- Covers a toothed belt along the left side of a welding robot's forearm.
- Datum: the forearm's flat side face, and the wrist's bending axis as (0, 0); x forward, z up.
- Edge of that face, as arcs joined by straight tangents: R52 about (2, 0); R1100 about (−272, −1016); R17 about (−387, 62); R21 about (−383, −24); and hollow R400 about (−222, −419).
- Nine M4 threads, 10 mm deep: (−26, 49), (−147, 68), (−269, 76), (−391, 71), (−389, −35), (−266, −13), (−138, −19), (−51, −35), (45, −6). A gasket fills 0.8 mm.
- Belt and pulleys stand out 17 mm at most and run fast.
- Stay within 26 mm of the face, because the arm reaches into fixtures.
- It gets knocked, spattered and hosed: IP56.
- 1,000 a year.

Between a pulley 17 mm proud and a 26 mm limit there is room for a thin, stiff shell. The cover stands 23 mm off the face with a 4 mm wall, which leaves 2 mm over the pulley's flange.

It is 458 mm long and gets driven into fixtures, so it is cast in A356. A pressed sheet cover would need its own tools for this curved outline, while sand needs only a pattern. The sides have 2 degrees of draft and the outer edge a 13 mm radius, so that it slides off what it hits. Only the rim is milled, flat for the gasket.

Nine screws press that rim. Their heads sit in flutes in the edge, on feet 7.2 mm thick, so M4 by 16 is long enough and no head stands out to catch.

The part in CadQuery (millimetres):

```python
"""Forearm left cover. The wrist's bending axis lies at x = 637, z = 0, and the forearm's side face at y = 74; y points out of that face."""

import math
import cadquery as cq

FOREARM_LENGTH = 637  # from the origin to the wrist's bending axis, along x
STOCK = 2.5  # on the machined faces of castings
FLUTE = 4.2  # radius, round the head of a cover's screw
GASKET_GAP = 0.8
CLEARANCE = 4.5  # M4


def polar(r, angle, at=(0, 0)):
    return at[0] + r * math.cos(math.radians(angle)), at[1] + r * math.sin(math.radians(angle))


def tangents(circles, inset=0):
    """An outline that wraps circles (a, b, radius) anticlockwise: a negative radius is a hollow. Each arc as (centre, radius, from, to)."""
    rings = [(a, b, r - inset) for a, b, r in circles]
    normals = [
        math.degrees(math.atan2(b1 - b0, a1 - a0) - math.acos((r0 - r1) / math.hypot(a1 - a0, b1 - b0)))
        for (a0, b0, r0), (a1, b1, r1) in zip(rings, rings[1:] + rings[:1])
    ]
    return [
        ((a, b), r, n0, n0 + (n1 - n0) % 360 - 360 * (r < 0))
        for (a, b, r), n0, n1 in zip(rings, normals[-1:] + normals, normals)
    ]


def wrap(plane, circles, inset=0):
    """Draws the outline on a workplane."""
    arcs = tangents(circles, inset)
    centre, r, start, _ = arcs[0]
    sketch = plane.moveTo(*polar(r, start, centre))
    for (centre, r, start, end), (after, r1, _, _) in zip(arcs, arcs[1:] + arcs[:1]):
        sketch = sketch.threePointArc(polar(r, (start + end) / 2, centre), polar(r, end, centre))
        sketch = sketch.lineTo(*polar(r1, end, after))
    return sketch.close()


def nearest(circles, p):
    """The point of an outline that lies closest to p."""
    arcs, feet = tangents(circles), []
    for (centre, r, start, end), (after, r1, _, _) in zip(arcs, arcs[1:] + arcs[:1]):
        angle = math.degrees(math.atan2(p[1] - centre[1], p[0] - centre[0])) + 180 * (r < 0)
        if (angle - min(start, end)) % 360 <= abs(end - start):
            feet.append(polar(r, angle, centre))
        (a0, b0), (a1, b1) = polar(r, end, centre), polar(r1, end, after)
        da, db = a1 - a0, b1 - b0
        t = ((p[0] - a0) * da + (p[1] - b0) * db) / (da**2 + db**2)
        t = min(max(t, 0), 1)
        feet.append((a0 + t * da, b0 + t * db))
    return min(feet, key=lambda foot: math.dist(foot, p))


def pad(circles, a, b, inset=0, taper=0):
    """An outline extruded along y from level a to level b, with draft."""
    base = wrap(cq.Workplane("XZ", origin=(0, a, 0)), circles, inset)
    draft = (b - a) * math.tan(math.radians(taper))
    return wrap(base.workplane(offset=a - b), circles, inset + draft).loft(ruled=True)


def lid(outline, seam, top, edge, points, level, wall=4):
    """A cast cover with stock on its rim, and a flute in its edge for each screw."""
    shell = pad(outline, seam - STOCK, top, taper=2).faces(">Y").edges().fillet(edge)
    room = pad(outline, seam - STOCK, top - wall, inset=wall, taper=2).faces(">Y").edges().fillet(edge - wall)
    edges = [nearest(outline, p) for p in points]
    for p, e in zip(points, edges):
        room = room.cut(pad(((*p, FLUTE + 3), (*e, FLUTE + 3)), seam - 4, top, taper=-0.5))
    shell = shell.cut(room)
    for p, e in zip(points, edges):
        shell = shell.cut(pad(((*p, FLUTE), (*e, FLUTE + 0.5)), level, top + 1, taper=-0.5))
    return shell


LID_GRIP = 8
SEAM_Y = 74
COVER_Y = 97
TIP = (FOREARM_LENGTH, 0)
BEAM = ((TIP[0] + 2, 0, 52), (365, -1016, 1100), (250, 62, 17), (254, -24, 21), (415, -419, -400))
COVER_POINTS = ((611, 49), (490, 68), (368, 76), (246, 71), (248, -35), (371, -13), (499, -19), (586, -35), (682, -6))

cover = lid(BEAM, SEAM_Y + GASKET_GAP, COVER_Y, 13, COVER_POINTS, SEAM_Y + LID_GRIP)

stock = (
    cq.Workplane("XY")
    .box(500, SEAM_Y + GASKET_GAP, 200, centered=(True, False, True))
    .translate((450, 0, 0))
)
holes = (
    cq.Workplane("XZ", origin=(0, SEAM_Y, 0))
    .pushPoints(COVER_POINTS)
    .circle(CLEARANCE / 2)
    .extrude(-(LID_GRIP + STOCK))
)

result = cover.cut(stock).cut(holes)
```
